A camera shelf slides up and down a vertical rail and is clamped by a lever. When the lever is loosened, the shelf must not run off the bottom. Design the stop.
- The rail's face has a central channel 9.2 mm wide and 3.5 mm deep. An M2.5 thread goes through its 3 mm floor, 19 mm above the rail's lower end.
- The shelf rides flat on the rail's face, across the channel, and passes over that thread.
- The shelf's lower edge must come to rest 4 to 5 mm above the rail's end.
- Resting load: 70 N downward. The user steadies the camera while the shelf is loose.
- Room below the rail's end: 8 mm.
- 30,000 a year, visible, handled.

Everything above the stopping point has to hide inside the 3.5 mm channel. The tongue at the screw is therefore 1.7 mm thick; with a button head 1.5 mm high it totals 3.2 mm, and the shelf clears it. The body below is 3 mm thick.

14.5 mm below the screw a step rises to 5.2 mm. It stands 1.7 mm proud of the rail and meets the shelf 4.5 mm above the rail's end. The body lies on the channel floor right down to that end, so the load's tipping moment, 70 N × 4.4 mm = 0.31 N·m, pulls on the screw with only 0.31 / 0.019 = 16 N.

The piece is 7 mm wide, and its tail drops 2 mm over the rail's end. I die-cast it in zinc, with a parting line that follows the tail, and nickel-plate it because it shows.

CAD program (CadQuery, mm):

```python
"""Shelf stop. x runs down the rail from the screw's axis, and z = 0 is the channel floor.

The lengths in capitals are measured down from the camera's tilt axis, 105 mm above the rail's lower end.
"""

import cadquery as cq

TILT_ARM_L = 105
STOP_X, STOP_FACE = 86, 100.5

face, end = STOP_FACE - STOP_X, TILT_ARM_L - STOP_X
stop = (  # the loosened shelf lands on its step
    cq.Workplane("XZ")
    .polyline([(-3.5, 0), (end + 0.3, 0), (end + 0.4, -2), (end + 5.5, -2), (end + 5.5, 0), (end + 3, 0.3), (end + 2.8, 3),
               (face + 3.5, 3), (face + 2.5, 5.2), (face, 5.2), (face, 3), (2.8, 3), (2.8, 1.7), (-3.5, 1.7)])
    .close()
    .extrude(3.5, both=True)
    .cut(cq.Workplane("XY").circle(1.35).extrude(1.7))
)

result = stop
```
